Copper coils lie in the slots of a motor's stator, and this part keeps them off the iron. The iron is 82 mm long. Measured from the motor's axis, each slot runs from radius 62.5, where it is 5.7 mm wide, to a flat floor at radius 85, where it is 9.7 mm wide with 1 mm corners. A wedge will close the slot's mouth between the part's edges. The coils run straight for 3.3 mm past each end of the iron before they bend away. The winding is fed by an inverter with a 600 V link, is class F and is soaked in resin after winding. With 36 slots a motor, 180,000 are needed a year.

The liner should be thin, because whatever it takes is lost to copper, yet it has to survive wires being pushed past it. I use 0.3 mm polyester film faced with aramid paper, which suits class F. It is cut flat and folded hot over a form of the slot into a U, with a 1 mm outside radius at the two floor corners to match the iron.

The U is 0.08 mm clear of the slot on each side so that it slides in, and the resin fills that gap later. It is 88 mm long and so stands 3 mm out of the iron at each end. That covers the sharp edge of the last sheet and gives a creepage path, and still ends before the coils bend. Its legs stop at radius 62.8, where the wedge takes over.

CAD program (FreeCAD, mm):

```python
"""Slot liner. The motor's axis is z, and the slot's floor faces it from +x; z = 0 lies 2 mm inside one end of the iron."""

import math
import FreeCAD as App
import Part
from FreeCAD import Vector

SHEET = 0.5
SHEETS = 156
STACK = SHEET * SHEETS  # the iron without its last 2 mm at each end; true within 0.25
SLOTS = 36
TOOTH_W = 5.2
SLOT_START_R = 62.5
SLOT_END_R = 85
SLOT_CORNER = 1
LINER_T = 0.3
LINER_PLAY = 0.08
LINER_CUFF = 5  # beyond STACK, so 3 beyond the iron
LINING = LINER_PLAY + LINER_T


def tan(degrees):
    return math.tan(math.radians(degrees))


def outline(corners):
    """A face through corners (x, y) or (x, y, radius), the first of them sharp."""
    points = [Vector(c[0], c[1], 0) for c in corners]
    edges = []
    last = points[0]
    for i in range(1, len(corners)):
        point = points[i]
        if len(corners[i]) == 2:
            edges.append(Part.LineSegment(last, point).toShape())
            last = point
            continue
        radius = corners[i][2]
        back = (points[i - 1] - point).normalize()
        ahead = (points[(i + 1) % len(points)] - point).normalize()
        half_angle = back.getAngle(ahead) / 2
        reach = radius / math.tan(half_angle)
        start = point + back * reach
        middle = point + (back + ahead).normalize() * (radius / math.sin(half_angle) - radius)
        end = point + ahead * reach
        edges.append(Part.LineSegment(last, start).toShape())
        edges.append(Part.Arc(start, middle, end).toShape())
        last = end
    edges.append(Part.LineSegment(last, points[0]).toShape())
    return Part.Face(Part.Wire(edges))


def slot_half(r, inset=0.0):
    """Half a slot's width between parallel teeth."""
    return r * tan(180 / SLOTS) - (TOOTH_W / 2 + inset) / math.cos(math.pi / SLOTS)


def both_sides(half):
    return [*half, *[(c[0], -c[1], *c[2:]) for c in reversed(half)]]


def liner_corners():
    start, end = SLOT_START_R + 0.3, SLOT_END_R - LINER_PLAY
    outer = both_sides([(start, slot_half(start, LINER_PLAY)), (end, slot_half(end, LINER_PLAY), SLOT_CORNER)])
    inner = both_sides([(start, slot_half(start, LINING)), (end - LINER_T, slot_half(end - LINER_T, LINING), SLOT_CORNER - LINER_T)])
    return outer + inner[::-1]


profile = outline(liner_corners())
profile.translate(Vector(0, 0, -LINER_CUFF))
liner = profile.extrude(Vector(0, 0, STACK + 2 * LINER_CUFF))

result = liner
Part.show(result)
```
